A fan draws room air through a bench chiller's finned condenser. This piece carries the condenser on the rear panel and guides the air. Millimetres from the fins' middle: x right, y rearward, z up.
- Fins 157.5 x 100 x 125, lowered in from above; 1 kg with tubes.
- Tubes along x at y ±12.5, ±37.5 and z 0, ±25, ±50, expanded to 8 mm afterwards.
- Panel at y 106; rivets at x ±91, z ±42.5.
- Tray on top: z 63.5 at y -52.5, rising 1.5° rearward.
- M4 studs (y, z): left 71.5, -22.5; right 73.5, 27.5. Below (x, y): -70, 43.5; -70, -12.5; drier clip -13, -89.5 at z -63.5.
- Grommet, 14 mm hole, right: 69.5, -23.5.
- Cable mounts, 4.8 mm holes: left 84.5, -43.5; right 55.5, -49.5; 55.5, 42.5; 84.5, -39.5; below -50, 63.5; 0, 63.5; 60, 55.5; 70, 71.5.
- No press tool; 2,000 yearly.

The piece must be duct and bracket at once, so it is one U of 1.5 mm galvanised steel, laser-cut and bent. That needs no press tool, and the laser cuts all the holes in the flat sheet.

The U is open at the top, because the fins are lowered in before the tubes are pushed through from the side. Each side has twenty 8 mm holes. Once expanded, the tubes grip both sides and hang the condenser in the frame without further brackets.

Air takes the easiest way, so the gaps are small. The sides are 158 mm apart for 157.5 mm of fins, and the floor lies 1 mm under them. The floor runs on to within 0.75 mm of the rear panel. The sides' upper edges slope by 1.5 degrees to meet the tray.

At the rear the sides turn outward into flanges for the four rivets, which keeps the duct clear. The drier's stud lies ahead of the fins, so a tongue 24 mm wide reaches 49 mm forward from the floor.

The part in CadQuery (millimetres):

```python
"""Condenser frame."""

import cadquery as cq

DEPTH = 430
SHEET = 1.5
BACK = DEPTH - 10
WALL = BACK - SHEET
FLANGE = 20
RIVET_HOLE = 4.1
CORE_Y, CORE_Z, TUBE_PITCH, TUBES_DEEP, TUBES_HIGH = 312.5, 267.5, 25, 4, 5
CORE_D = TUBES_DEEP * TUBE_PITCH
CORE_H = TUBES_HIGH * TUBE_PITCH
SHROUD_X, SHROUD_Z, SHROUD_Y = 79, CORE_H / 2 + 1, CORE_Y - CORE_D / 2 - 2.5
SHROUD_RIVETS = [(x, z) for x in (-91, 91) for z in (-42.5, 42.5)]
TRAY_FALL = 1.5
TRAY_RISE = 4
TUBE = (8, 0.9)
CLIP_REACH = 11
DRIER_L = 100
DRIER_X = -63
DRIER_Y = 240
DRIER_REACH = 17
DRIER_STUD = (DRIER_X + DRIER_L / 2, DRIER_Y - DRIER_REACH)
VALVE_STUD = (384, 245)
SIDE_CLIP = (386, 295)
FAN_LEAD = (382, 244)
LEAD_HOLE = 14
SADDLE_HOLE = 4.8
SHROUD_SIDE = SHROUD_X + SHEET
CUTOUT_X = -70
POWER_Y = 368
SIGNAL_Y = SIDE_CLIP[0] + CLIP_REACH
FLOOR_SADDLES = {"valve left": (-50, 376), "valve right": (0, 376), "power floor": (60, POWER_Y), "signal floor": (70, 384)}
WALL_SADDLES = {"valve wall": (-1, SIGNAL_Y, 224), "power wall": (1, POWER_Y, 218), "pump wall": (1, POWER_Y, 310), "signal wall": (1, SIGNAL_Y, 228)}
SHROUD_POSTS = {"cutout rear": 356, "cutout front": 300}


def channel_block(half_width, bottom, radius):
    """Block from the frame's front edge to the notch at the rear, with its two lower edges rounded."""
    return (
        cq.Workplane("XY", origin=(0, front, bottom))
        .box(2 * half_width, y - notch - front, top - bottom, centered=(True, False, False))
        .edges("|Y and <Z")
        .fillet(radius)
    )


x, z, y, top, notch = SHROUD_X + SHEET / 2, -SHROUD_Z - SHEET / 2, WALL - CORE_Y - SHEET / 2, SHROUD_Z + TRAY_RISE, 3.25
front, rear = SHROUD_Y - CORE_Y, WALL - CORE_Y

frame = channel_block(SHROUD_SIDE, -SHROUD_Z - SHEET, 2 * SHEET).cut(channel_block(SHROUD_X, -SHROUD_Z, SHEET))

# the floor runs on to the rear panel, so that no air goes round the fins
frame = frame.union(
    cq.Workplane("XY", origin=(0, y - 2 * notch, z))
    .box(2 * (x - notch), 2 * notch, SHEET, centered=(True, False, True))
)

side_sheet = (
    cq.Workplane("XY", origin=(0, 0, z + notch))
    .moveTo(SHROUD_X, 0)
    .lineTo(SHROUD_SIDE, 0)
    .lineTo(SHROUD_SIDE, rear - 2 * SHEET)
    .tangentArcPoint((SHEET, SHEET))
    .lineTo(x + FLANGE, rear - SHEET)
    .lineTo(x + FLANGE, rear)
    .lineTo(SHROUD_X + 2 * SHEET, rear)
    .tangentArcPoint((-2 * SHEET, -2 * SHEET))
    .close()
    .extrude(top - z - notch)
)
frame = frame.union(side_sheet).union(side_sheet.mirror("YZ"))

# the upper edges follow the fall of the tray
frame = frame.cut(
    cq.Workplane("XY", origin=(0, front, SHROUD_Z))
    .transformed(rotate=(TRAY_FALL, 0, 0))
    .rect(DEPTH, DEPTH)
    .extrude(FLANGE)
)

# a tongue for the drier's clip
tongue = DRIER_Y - DRIER_STUD[1] + 10
frame = frame.union(
    cq.Workplane("XY", origin=(DRIER_STUD[0], DRIER_STUD[1] - CORE_Y, -SHROUD_Z))
    .moveTo(0, tongue)
    .slot2D(2 * tongue + 24, 24, 90)
    .moveTo(0, 0)
    .circle(2)
    .extrude(-SHEET)
)

frame = frame.cut(
    cq.Workplane("YZ")
    .rarray(TUBE_PITCH, TUBE_PITCH, TUBES_DEEP, TUBES_HIGH)
    .circle(TUBE[0] / 2)
    .extrude(2 * SHROUD_X, both=True)
)

for d, places in ((4, [(1, *SIDE_CLIP), (-1, *VALVE_STUD)]), (LEAD_HOLE, [(1, *FAN_LEAD)]), (SADDLE_HOLE, WALL_SADDLES.values())):
    for side, hole_y, hole_z in places:
        frame = frame.cut(
            cq.Workplane("YZ", origin=(side * SHROUD_X, hole_y - CORE_Y, hole_z - CORE_Z))
            .circle(d / 2)
            .extrude(side * SHEET)
        )

for d, places in ((4, [(CUTOUT_X, post_y) for post_y in SHROUD_POSTS.values()]), (SADDLE_HOLE, FLOOR_SADDLES.values())):
    frame = frame.cut(
        cq.Workplane("XY", origin=(0, -CORE_Y, -SHROUD_Z))
        .pushPoints(list(places))
        .circle(d / 2)
        .extrude(-SHEET)
    )

frame = frame.cut(
    cq.Workplane("XZ")
    .pushPoints(SHROUD_RIVETS)
    .circle(RIVET_HOLE / 2)
    .extrude(DEPTH, both=True)
)

result = frame
```
